For the top of a driverless truck's sensor post: a plate that carries the navigation scanner and, in front of it, a warning lamp. The scanner's axis is zero, x points forward.

The scanner weighs 0.8 kg and has a flat base of 106 x 106 mm, with four M5 threads, 10 mm deep, at x = ±44, y = ±24. Its 7 mm cable drops down the middle into the post. Below you is the post's flat cap, 114 x 72 mm and 8 mm thick, with holes at the same four places; screws come up through it. The scanner has to be turned slightly to point straight ahead when the truck is set up.

The lamp's bracket has a flat flange that lies against your underside from x = 62 to 90 and is 66 mm wide, held from below by two M5 screws at x = 76, y = ±14. Lamp and bracket are light. Make 200 a year.

Little weight rests here; what counts is a flat, steady seat and the aim. A laser-cut plate of 6 mm S235 gives both, and is thick enough to take the lamp's two M5 threads directly.

The four scanner holes are 6.6 mm for M5 screws. That is 0.8 mm of freedom at a radius of 50 mm, so the scanner can be turned about 0.9° either way before the screws are tightened. Screws 20 mm long pass the 8 mm cap and this plate and reach 6 mm into the scanner. A 24 mm hole in the middle passes the cable.

The plate is 120 mm wide, 7 mm more than the scanner on each side. In front it narrows to a nose 68 mm wide that ends at x = 90, just covering the lamp's flange. Behind, it runs on to x = -92 and has an 18 x 44 mm slot. Corners are rounded at 6 and 12 mm.

The part in build123d (millimetres):

```python
"""Lidar plate."""

import math
from functools import cache
from build123d import *

def sin(a):
    return math.sin(math.radians(a))


def tan(a):
    return math.tan(math.radians(a))


def grid(xs, ys):
    return [(x, y) for x in xs for y in ys]


LIDAR_X = 244
LIDAR_PLATE_T = 6
LIDAR_SCREWS = grid((-44, 44), (-24, 24))
SPOT_SCREWS = [(320, -14), (320, 14)]
CUT = Mode.SUBTRACT


def shape(points):
    """A face through corners (x, y) or (x, y, radius)."""
    if sum(a[0] * b[1] - a[1] * b[0] for a, b in zip(points, [*points[1:], points[0]])) < 0:
        points = points[::-1]
    corners, edges, ends = [Vector(p[0], p[1]) for p in points], [], []
    for k, (p, at) in enumerate(zip(points, corners)):
        if len(p) > 2 and p[2]:
            a, b = (corners[k - 1] - at).normalized(), (corners[(k + 1) % len(points)] - at).normalized()
            half = a.get_angle(b) / 2
            ends.append((at + a * p[2] / tan(half), at + b * p[2] / tan(half), at + (a + b).normalized() * (p[2] / sin(half) - p[2])))
        else:
            ends.append((at, at, None))
    for (a, b, middle), following in zip(ends, [*ends[1:], ends[0]]):
        if middle is not None:
            edges.append(Edge.make_three_point_arc(a, middle, b))
        if (following[0] - b).length > 1e-6:
            edges.append(Edge.make_line(b, following[0]))
    return Face(Wire(edges))


def outline(points, mode=Mode.ADD):
    add(shape(points), mode=mode)


def panel(x0, x1, y0, y1, r=0):
    return [(x0, y0, r), (x1, y0, r), (x1, y1, r), (x0, y1, r)]


def holes(d, points):
    with Locations(*points):
        Circle(d / 2, mode=CUT)


@cache
def make_lidar_plate():
    with BuildPart() as part:
        with BuildSketch():
            outline([(-92, -60, 12), (62, -60, 12), (90, -34, 6), (90, 34, 6), (62, 60, 12), (-92, 60, 12)])
            outline(panel(-80, -62, -22, 22, 6), CUT)
            holes(24, [(0, 0)])
            holes(6.6, LIDAR_SCREWS)
            holes(5, [(x - LIDAR_X, y) for x, y in SPOT_SCREWS])
        extrude(amount=LIDAR_PLATE_T)
    return part.part


result = make_lidar_plate()
```
